We need the plate that collects the torque of three small planet gears and hands it to the next stage's sun gear. It turns at up to 1,000 rpm, in grease, and carries 0.45 N m at worst.

Take the front faces of the planets as zero. A loose washer lies 2.7 mm ahead, so the plate has that much room lengthwise. Round it, the smallest bore is 22 mm, with gear teeth. The planets turn on three 3 mm hardened pins, 6 mm long, at 7.2 mm from the axis and 120 degrees apart. The sun has 21 teeth of module 0.4 at 20 degrees, and the end that stands in the plate is turned down to 8.5 mm over the teeth. There is no bearing: the gears centre the plate. Make it for 3,000 units a year.

Each pin pushes with 0.45 / (3 x 0.0072) = 21 N, so strength is easy. What matters is that pins and sun stay tight and square. I turn the plate from 42CrMo4, ream the pin holes, and broach the middle.

It is 2.5 mm thick, which leaves 0.1 mm to run free on each side. At 21.5 mm across it clears the toothed bore by 0.25 mm all round, so it can float and let the three planets share the load.

The pin holes are 2.98 mm, a press fit. On the planets' side they have a countersink to start the pins.

The middle has a toothed hole that grips the sun's shortened teeth by their tips, at 8.46 mm, and by their flanks. The sun's own teeth thus carry the torque, and no key or weld is needed. Between this hole and each pin hole, 1.5 mm of steel remains.

CAD program (build123d, mm):

```python
"""First carrier.

Origin: on the axis, in the plate's face toward the planets, 0.1 mm ahead of their front faces. z points ahead, to the loose washer.
"""

import math
from typing import NamedTuple
from build123d import *

PRESS = 0.02  # interference of a pin in a reamed hole, and of a spline's teeth
FLOAT = 0.1  # axial play between parts that rub
EDGE = 0.2  # broken edge
LEAD = 0.3  # lead-in chamfer
MODULE, PRESSURE_ANGLE, RING_TEETH, PLANETS = 0.4, 20, 57, 3
BACKLASH = 0.025  # taken off every tooth
PIN_D = 3
CARRIER_D = 21.5
SPLINE_D = 8.5
WASHER_T = 0.3
HOUSING_FLOOR_Z = 6.3


class Stage(NamedTuple):
    sun: int
    shift: float  # of the sun; planets and ring have the opposite
    width: float
    plate: float  # thickness of the carrier
    z: float  # rear face of the thrust washer

    @property
    def planet(self):
        return (RING_TEETH - self.sun) // 2

    @property
    def ratio(self):
        return 1 + RING_TEETH / self.sun

    @property
    def orbit(self):
        return MODULE * (self.sun + self.planet) / 2

    @property
    def planet_z(self):
        return self.z + WASHER_T + FLOAT

    @property
    def plate_z(self):
        return self.planet_z + self.width + FLOAT

    @property
    def end_z(self):
        return self.plate_z + self.plate


STAGE_1 = Stage(15, 0.3, 3.5, 2.5, HOUSING_FLOOR_Z)
STAGE_2 = Stage(21, 0, 4.5, 3.5, STAGE_1.end_z + FLOAT)


def polar(r, degrees):
    return r * math.cos(math.radians(degrees)), r * math.sin(math.radians(degrees))


def chamfered(corners):
    """The points (r, z) of a half section from its corners (d, z) or (d, z, chamfer)."""
    points = [Vector(c[0] / 2, c[1]) for c in corners]
    out = []
    for k, (corner, p) in enumerate(zip(corners, points)):
        ways = [(points[k - 1] - p), (points[(k + 1) % len(points)] - p)]
        out += [p + way.normalized() * corner[2] for way in ways] if len(corner) > 2 else [p]
    return [(p.X, p.Y) for p in out]


def half_section(corners):
    """A turned piece's half section, in the plane XZ."""
    return Plane.XZ * Face(Wire.make_polygon(chamfered(corners)))


def bush(bore, outside, length, inner=LEAD, outer=EDGE):
    return [(bore, 0, inner), (outside, 0, outer), (outside, length, outer), (bore, length, inner)]


def toothed(teeth, shift, root_r, tip_r, thinner, turn=0):
    """An involute outline between two radii, with a tooth at the angle turn."""
    alpha = math.radians(PRESSURE_ANGLE)
    base_r = MODULE * teeth / 2 * math.cos(alpha)
    thickness = MODULE * (math.pi / 2 + 2 * shift * math.tan(alpha)) - thinner

    def flank(r, middle, side):
        roll = math.acos(min(base_r / r, 1))
        half = thickness / (MODULE * teeth) + math.tan(alpha) - alpha - math.tan(roll) + roll
        return polar(r, middle + side * math.degrees(half))

    low, pitch, edges = max(base_r, root_r), 360 / teeth, []
    radii = (low, low + 0.4 * (tip_r - low), tip_r)
    for middle in (turn + k * pitch for k in range(teeth)):
        for side in (-1, 1):
            edges.append(Edge.make_three_point_arc(*(flank(r, middle, side) for r in radii)))
            if low > root_r:
                edges.append(Edge.make_line(flank(root_r, middle, side), flank(low, middle, side)))
        edges.append(Edge.make_three_point_arc(flank(tip_r, middle, -1), polar(tip_r, middle), flank(tip_r, middle, 1)))
        edges.append(Edge.make_three_point_arc(flank(root_r, middle, 1), polar(root_r, middle + pitch / 2), flank(root_r, middle + pitch, -1)))
    return Face(Wire(edges))


def spline_opening(stage):
    """The hole in a carrier that grips the shortened teeth of this stage's sun by their tips and flanks."""
    return toothed(stage.sun, 0, MODULE * (stage.sun / 2 - 1), (SPLINE_D - 2 * PRESS) / 2, BACKLASH + PRESS)


def carrier_section(stage, driven):
    return bush(MODULE * (driven.sun - 2), CARRIER_D, stage.plate)


stage = STAGE_1
driven = STAGE_2

with BuildPart() as carrier:
    revolve(half_section(carrier_section(stage, driven)), Axis.Z)
    extrude(spline_opening(driven), stage.plate, dir=(0, 0, 1), mode=Mode.SUBTRACT)
    with Locations(Rot(180, 0, 0)), PolarLocations(stage.orbit, PLANETS):
        CounterSinkHole((PIN_D - PRESS) / 2, PIN_D / 2 + LEAD, counter_sink_angle=90)

result = carrier.part
```
